The right flank of a toy robot's base houses a gear train and carries the drive wheel and track pod. Datum, mm: u outward from the middle, (y, z) rearward and up from the floor.

- Chassis: face u 34.6; 2.6 × 8 screws at y −16 and 28.6, z 35 and 45; 2.5 holes at z 40 between them. 57 N passes here.
- Motor shaft: (5, 38).
- Gears on 2 × 12 pins: (10.9, 26.9) and (20.25, 18.4), outer ends u 40.9 and 44.5, radius 10.1.
- Output gear: (33, 15), radius 10.7, to u 44.7, on a 3 mm axle.
- Wheel: centre u 62.5, hub from u 58.5; 29 N when the standing toy is pressed down, 1.5 N when it runs at 260 rpm.
- Gear lid: rim u 32.6; 2.2 × 6.5 screws at (−5.5, 20.5), (19.5, 47.5), bosses at u 34.7. It carries the axle at u 34.
- Pod: seat u 46.8, 7.1 hole round the axle; 2.6 × 8 screws at (−16, 53), (−16, 23.6), (26, 52.5).
- Base shells: opening about y ±35.8, up to z 59.8; underside at z 10.5, sloping up at 31° from u 33 outward. The back shell is cut away from u 31.2 outward, up to z 28, where the gear case stands out through it.
- Grey; keeps grease in; 50,000 a year.

Gear centres, wheel bearing and pod seat must agree with one another, so I put them all in one moulding. ABS gives a stiff grey plate with little shrinkage.

The plate has a 1.6 mm wall and fills the shells' opening. A closed case, with 11.5 mm of room round the gear axes, follows the train and keeps the grease in. Blind bores of 2.05 mm hold the gear pins, and raised faces stop the gears 0.2 mm from their outer ends.

The axle's bearing is a boss that runs out through the pod to u 57.8, 0.7 mm short of the hub. This keeps the overhang small. Its 3.2 mm bore is 5 mm long and centred at u 55.3. The 29 N at the wheel becomes 29 × 28.5 / 21.3 = 39 N there, or 2.6 MPa. At 260 rpm the wheel carries only 1.5 N, which gives 2 N and 0.13 MPa.

Two tapered 2.4 mm dowels locate the plate on the chassis, and four wells take the screws. Ribs lead from these mounts into the plate. Three bosses receive the pod's screws.

CAD program (CadQuery, mm):

```python
"""Right side plate. X is the brief's y and Y its z. The plate is drawn with Z outward and mirrored at the end, so in the result Z is -u."""

import math
import cadquery as cq

DRAFT = 0.7
LEAST_DRAFT = 0.55
FIT = 0.2  # play between mouldings
WALL = 1.6
RIB = 1.1
LEAD_IN = 0.3
SMALL = dict(pilot=1.7, boss=4.6)
LARGE = dict(d=2.6, pilot=2.0, boss=5.4, well=5.4, floor=1.4)
WELL_WALL = 1.2
GEAR_PIN_SEAT = 2.05
BASE_Z = 10.5
BASE_PROFILE = [(-29.5, 0, 0), (-38, 23, 30), (-38.2, 38, 80), (-36.6, 60.2, 13), (0, 62.3, 100),  # y, z, corner radius
                (36.6, 60.2, 13), (38.2, 38, 80), (37.6, 0, 0)]  # the back
HOOD_STEP = 0.8
BASE_WALL = HOOD_STEP + WALL
KEEL_X, KEEL_ANGLE = 33, 31  # the underside slopes up from here towards the pods
MOUNT_X, MOUNT_YS, MOUNT_ZS = 34.6, (-16, 28.6), (35, 45)  # each side plate is screwed to two towers, by a low and a high screw in each
MOUNTS, MOUNT_DOWELS = [(y, z) for y in MOUNT_YS for z in MOUNT_ZS], [(y, sum(MOUNT_ZS) / 2) for y in MOUNT_YS]
DOWEL_D, DOWEL_LENGTH = 2.4, 2.5  # locates the plate, between the screws
MODULE = 0.6
PINION_TEETH = 10
WHEEL_TEETH = 32
OUTPUT_TEETH = 34
FIRST_CENTRES = MODULE * (PINION_TEETH + WHEEL_TEETH) / 2
LAST_CENTRES = MODULE * (PINION_TEETH + OUTPUT_TEETH) / 2
WHEEL_FACE = 2.5
PINION_FACE = 4.5
OUTPUT_FACE = 3.2
GEAR_PIN = 12
WHEEL_GAP, GEAR_BOSS = 1.1, 3.9  # between two wheels that overlap, more than their float and wobble; the thrust bosses that the tooth tips pass
OUTPUT_HUB = (7, 0.4)
TYRE_D = 30
AXLE_AT = (33, TYRE_D / 2)
AXLE_RUN = 3.2
MOTOR_AT, SECOND_ANGLE = (5, 38), 15  # the second gear lies ahead of the axle, this far above the level
LID_X = 31.3
LID_FLANGE = 1.3
LID_JOINT_X = 34.7
FIRST_X, SECOND_X, OUTPUT_X = (33.9 + k * (WHEEL_FACE + WHEEL_GAP) for k in range(3))  # inboard faces of the three wheels
GEAR_ROOM, GEARBOX_WALL = 11.5, 1.3
LID_SCREWS = [(-5.5, 20.5), (19.5, 47.5)]
PLATE_X, PLATE_EDGE = 46.8, 3
PLATE_SKIRT_X, PLATE_SKIRT_END = 37, (15, 24)  # ahead of and above this corner the skirt is short, and clears the chassis
BEARING_D, BEARING_TO, BEARING_LENGTH, BEARING_RELIEF = 7, 57.8, 5, 3.9
POD_MOUNTS, POD_MOUNT_LENGTH = [(MOUNT_YS[0], 53), (MOUNT_YS[0], 23.6), (26, 52.5)], 8.6


def slope(length, angle=DRAFT):
    return length * math.tan(math.radians(angle))


def pegs(x, points, d, length, draft=DRAFT):
    """Round features that are d across at the height x and widen by the draft from there; a negative length runs downward."""
    way, end_d = cq.Vector(0, 0, math.copysign(1, length)), d + 2 * slope(abs(length), draft)
    if draft:
        peg = cq.Solid.makeCone(d / 2, end_d / 2, abs(length), dir=way)
    else:
        peg = cq.Solid.makeCylinder(d / 2, abs(length), dir=way)
    return cq.Workplane("XY", origin=(0, 0, x)).pushPoints(points).eachpoint(lambda loc: peg.moved(loc), True)


def bores(body, x, points, d, depth, draft=0.0):
    """Holes on core pins, each with a lead-in."""
    return (
        body.cut(pegs(x, points, d, depth, -draft))
        .cut(pegs(x, points, d + 2 * LEAD_IN, math.copysign(LEAD_IN, depth), -45))
    )


def pilots(body, x, points, screw, depth):
    """Holes in which tapping screws form their thread."""
    return bores(body, x, points, screw["pilot"] + 0.1, depth, DRAFT)


def well_tubes(x, points, screw, length):
    return pegs(x, points, screw["well"] + 2 * WELL_WALL, length)


def wells(body, x, points, screw, length):
    """Deep seats for screw heads, from the joint face outward."""
    return (
        body.cut(pegs(x, points, screw["d"] + 0.2, length, 0))
        .cut(pegs(x + screw["floor"], points, screw["well"], length))
    )


def blocks(x, points, size, height, draft=DRAFT):
    """Oblong features, of that size at the height x, that narrow by the draft; a negative height runs downward."""
    less = 2 * slope(abs(height), draft)
    block = (
        cq.Workplane("XY")
        .rect(*size)
        .workplane(offset=height)
        .rect(size[0] - less, size[1] - less)
        .loft(ruled=True)
        .val()
    )
    return cq.Workplane("XY", origin=(0, 0, x)).pushPoints(points).eachpoint(lambda loc: block.moved(loc), True)


def both_sides(points):
    return [points, [(-x, z) for x, z in reversed(points)]]


def base_outline(inset):
    """The base from the side; it runs on below the underside."""
    outline = cq.Face.makeFromWires(cq.Wire.makePolygon([(y, z, 0) for y, z, _ in reversed(BASE_PROFILE)], close=True))
    for y, z, radius in BASE_PROFILE:
        if radius:
            corner = min(outline.Vertices(), key=lambda v: math.dist(v.toTuple(), (y, z, 0)))
            outline = outline.fillet2D(radius, [corner])
    return outline.outerWire().offset2D(-inset, "arc")[0]


def keel(inset=0.0):
    """The underside from the front: flat in the middle, sloping up at both sides."""
    z, x = BASE_Z + inset, KEEL_X - slope(inset, KEEL_ANGLE / 2)
    half = [(x, z), (55, z + slope(55 - x, KEEL_ANGLE)), (55, 80)]
    return [corner for side in both_sides(half) for corner in side]


def halfway(a, b):
    return tuple((p + q) / 2 for p, q in zip(a, b))


def between(a, reach_a, b, reach_b):
    """The point at these distances from a and b, ahead of the line between them."""
    span = math.dist(a, b)
    turn = math.atan2(b[1] - a[1], b[0] - a[0]) - math.acos((reach_a ** 2 + span ** 2 - reach_b ** 2) / (2 * reach_a * span))
    return a[0] + reach_a * math.cos(turn), a[1] + reach_a * math.sin(turn)


SECOND_AT = (AXLE_AT[0] - LAST_CENTRES * math.cos(math.radians(SECOND_ANGLE)), AXLE_AT[1] + LAST_CENTRES * math.sin(math.radians(SECOND_ANGLE)))
FIRST_AT = between(MOTOR_AT, FIRST_CENTRES, SECOND_AT, FIRST_CENTRES)
OUTPUT_TO = OUTPUT_X + OUTPUT_FACE + OUTPUT_HUB[1]
GEAR_LENGTH, PLATE_INSIDE = WHEEL_FACE + PINION_FACE, PLATE_X - WALL
FIRST_PIN_X, SECOND_PIN_X = LID_X + 1, PLATE_X - 0.8 - GEAR_PIN


def gearbox_outline(reach):
    outline = cq.Sketch()
    for a, b in ((MOTOR_AT, FIRST_AT), (FIRST_AT, SECOND_AT), (SECOND_AT, AXLE_AT)):
        angle = math.degrees(math.atan2(b[1] - a[1], b[0] - a[0]))
        outline = outline.push([halfway(a, b)]).slot(math.dist(a, b), 2 * reach, angle)
    return outline.reset().clean()


def gearbox(reach, x0, x1, draft=DRAFT):
    """A body round the gear train that narrows outward by the draft."""
    end = gearbox_outline(reach - slope(x1 - x0, draft)).moved(cq.Location((0, 0, x1 - x0)))
    return cq.Workplane("XY", origin=(0, 0, x0)).placeSketch(gearbox_outline(reach), end).loft(ruled=True)


def plate_body(inset):
    """The grey side of the base, which fills the shells' opening and continues their sloping underside."""
    return (
        cq.Workplane(obj=base_outline(BASE_WALL + 0.1 + inset))
        .toPending()
        .extrude(PLATE_X - LID_X, taper=DRAFT)
        .translate((0, 0, LID_X - inset))
        .faces(">Z")
        .edges()
        .filter(lambda e: e.Center().y > 6)
        .fillet(PLATE_EDGE - inset)
        .intersect(cq.Workplane("ZY").polyline(keel(inset)).close().extrude(50, both=True))
    )


def skirt_cut():
    return blocks(PLATE_SKIRT_X, [(PLATE_SKIRT_END[0] - 35, PLATE_SKIRT_END[1] + 25)], (70, 50), -12, draft=-3)


def make_left_side_plate():
    rim = LID_X + LID_FLANGE
    inside = (
        cq.Workplane("XY")
        .union(well_tubes(MOUNT_X, MOUNTS, LARGE, 15))
        .union(pegs(LID_JOINT_X, LID_SCREWS, SMALL["boss"], 15))
        .union(pegs(PLATE_X - POD_MOUNT_LENGTH, POD_MOUNTS, LARGE["boss"], 10))
        .union(blocks(MOUNT_X, MOUNT_DOWELS, (DOWEL_D + FIT, 4), 15, draft=-DRAFT))
        .union(blocks(PLATE_X + 0.6 - POD_MOUNT_LENGTH, MOUNT_DOWELS, (RIB, 70), 10, draft=-DRAFT))  # ribs that lead the weight from the screws into the plate
        .intersect(plate_body(WALL / 2))
    )
    plate = (
        plate_body(0)
        .cut(plate_body(WALL))
        .cut(skirt_cut())
        .cut(gearbox(GEAR_ROOM + GEARBOX_WALL + FIT, LID_X - 1, rim, 0))
        .union(gearbox_walls())
        .union(inside)
        .cut(gearbox(GEAR_ROOM, rim, PLATE_INSIDE))
        .union(pegs(MOUNT_X, MOUNT_DOWELS, DOWEL_D, -DOWEL_LENGTH, draft=-2))
    )
    for at, d, x in ((FIRST_AT, 4.4, FIRST_X + GEAR_LENGTH), (SECOND_AT, GEAR_BOSS, SECOND_X + GEAR_LENGTH), (AXLE_AT, OUTPUT_HUB[0], OUTPUT_TO)):  # thrust faces
        plate = plate.union(pegs(x + FIT, [at], d, PLATE_X - 0.5 - x - FIT))
    plate = plate.union(pegs(PLATE_X, [AXLE_AT], BEARING_D, BEARING_TO - PLATE_X, draft=-DRAFT))
    plate = bores(plate, FIRST_X + GEAR_LENGTH + FIT, [FIRST_AT], GEAR_PIN_SEAT, FIRST_PIN_X + GEAR_PIN - FIRST_X - GEAR_LENGTH - FIT)
    plate = bores(plate, SECOND_X + GEAR_LENGTH + FIT, [SECOND_AT], GEAR_PIN_SEAT, SECOND_PIN_X + GEAR_PIN - SECOND_X - GEAR_LENGTH - FIT)
    bearing = BEARING_TO - BEARING_LENGTH
    plate = bores(plate, OUTPUT_TO + FIT, [AXLE_AT], BEARING_RELIEF, bearing - OUTPUT_TO - FIT, LEAST_DRAFT)
    plate = bores(plate, bearing, [AXLE_AT], AXLE_RUN, BEARING_LENGTH)
    plate = wells(plate, MOUNT_X, MOUNTS, LARGE, 15)
    plate = pilots(plate, LID_JOINT_X, LID_SCREWS, SMALL, 8)
    return pilots(plate, PLATE_X, POD_MOUNTS, LARGE, -10)


def gearbox_walls():
    """The case round the gears: inside the side plate it thickens towards its root, and where it stands out below it narrows outward."""
    rim, reach = LID_X + LID_FLANGE, GEAR_ROOM + GEARBOX_WALL
    hidden = gearbox(reach, rim, PLATE_X, draft=-DRAFT).intersect(plate_body(WALL / 2))
    return gearbox(reach - 0.05, rim, PLATE_X).union(hidden)


result = make_left_side_plate().mirror("XY")
```
